- Takes the torque from the last gear to the cloth pad of a window cleaning robot: 1.5 N m, 2.4 at peak, 15 rpm both ways.
- Heights along the axis, from the lower bearing's underside:
  - ball bearings 8 x 16 x 5 at 0 to 5 and at 18 to 23;
  - plastic gear, 8 wide, from 9.5 up, with a hexagonal bore 8.46 across flats;
  - plastic wheel hub from −9.5 to 0, with a hexagonal bore 7.04 across flats. Its top bears on the lower bearing's inner ring.
- An M4 screw from below, with washers under the hub, reaches up to −3. It must clamp hub and inner ring tight.
- The lower end is in damp air.
- The lower bearing and the hub go on from below, the gear and the upper bearing from above.
- 100,000 pieces a year.

Damp air rules out plain steel, so I turn the shaft from free-cutting 303 stainless bar. It is 32 mm long.

A collar of 10 mm between lower bearing and gear is the fixed point. From below, the screw pulls hub and inner ring against it. For that the shaft must end short of the hub's lower face, and it stops 0.5 mm inside. The thread is 9 mm deep.

Hexagons carry the torque, since their flats load plastic gently and need no key. The lower one is 7 across flats on a nose of 7.8, so it passes freely through the 8 mm bearing. The upper one is 8.5 across flats, 0.04 over the gear's bore, so the gear sits without rattle. The weakest section is the lower hexagon round the thread: taken as a tube of 7 by 4 mm, it sees 40 MPa at 2.4 N m.

The hexagons are milled after turning, and the two 8 mm journals are ground last, to js5. A grinding wheel can't leave a sharp corner where they meet the collar and the upper hexagon, and a bearing this small clears a radius of only 0.2 mm. So each journal has a relief groove at its shoulder, 1 mm wide and 0.2 mm deep, and the inner rings seat squarely. The torque passes the lower groove, where 7.6 mm of solid steel sees 28 MPa at 2.4 N m, less than the lower hexagon.

The part in build123d (millimetres):

```python
"""Output shaft. Its nose passes freely through the lower bearing, and ends 0.5 inside the wheel's hub: the screw clamps hub and inner ring to the collar.
z = 0 is the shaft's lower end, 9 below the lower bearing's underside. The constants that end in _Z are heights above the window's glass, which lies 18 below that underside."""

import math
from build123d import *

SHAFT_Z = 9
BEARING_ID = 8
BEARING_W = 5
BEARING_Z = (18, 36)
OUTPUT_Z = 27.5
COLLAR_D, NOSE_D, WHEEL_HEX, GEAR_HEX, TAP_DEPTH, DRILL_DEPTH = 10, 7.8, 7, 8.5, 9, 12


def tan(angle):
    return math.tan(math.radians(angle))


CUT = Mode.SUBTRACT


def turned(points, at=Location(), arc=360, mode=Mode.ADD):
    """A section of (radius, height) points, revolved about z of that place."""
    section = Face(Wire.make_polygon([(r, 0, z) for r, z in points]))
    solid = Solid.revolve(section, arc, Axis.Z).rotate(Axis.Z, -arc / 2 % 180 - 180 if arc < 360 else 0)
    add([solid.moved(p) for p in (at if isinstance(at, list) else [at])], mode=mode)


JOURNAL_D, BREAK = BEARING_ID, 0.3  # js5 seat of the 688 bearings
RELIEF_W, RELIEF_DEPTH = 1, 0.2  # grooves in which the grinding wheel runs out at the shoulders
SHAFT_L = BEARING_Z[1] + BEARING_W - SHAFT_Z
SHAFT_STEPS = [z - SHAFT_Z for z in (BEARING_Z[0] + BREAK, BEARING_Z[0] + BEARING_W, OUTPUT_Z, BEARING_Z[1])]  # ends of: wheel's hexagon, lower journal, collar, gear's hexagon

hex_end, lower, collar, upper = SHAFT_STEPS
nose, r, big = NOSE_D / 2, JOURNAL_D / 2, COLLAR_D / 2
relief = r - RELIEF_DEPTH
with BuildPart() as p:
    turned([(0, 0), (nose - BREAK, 0), (nose, BREAK), (nose, hex_end - BREAK), (r, hex_end),
            (r, lower - RELIEF_W), (relief, lower - RELIEF_W), (relief, lower), (big, lower),
            (big, upper), (relief, upper), (relief, upper + RELIEF_W), (r, upper + RELIEF_W),
            (r, SHAFT_L - BREAK), (r - BREAK, SHAFT_L), (0, SHAFT_L)])
    for across, z0, z1 in ((WHEEL_HEX, 0, hex_end), (GEAR_HEX, collar, upper)):
        with BuildSketch(Plane.XY.offset(z0)):
            Circle(COLLAR_D)
            RegularPolygon(across / 2, 6, major_radius=False, mode=CUT)
        extrude(amount=z1 - z0, mode=CUT)
    turned([(0, 0), (2, 0), (2, TAP_DEPTH), (1.65, TAP_DEPTH), (1.65, DRILL_DEPTH), (0, DRILL_DEPTH + 1.65 / tan(59))], mode=CUT)  # M4

result = p.part
```
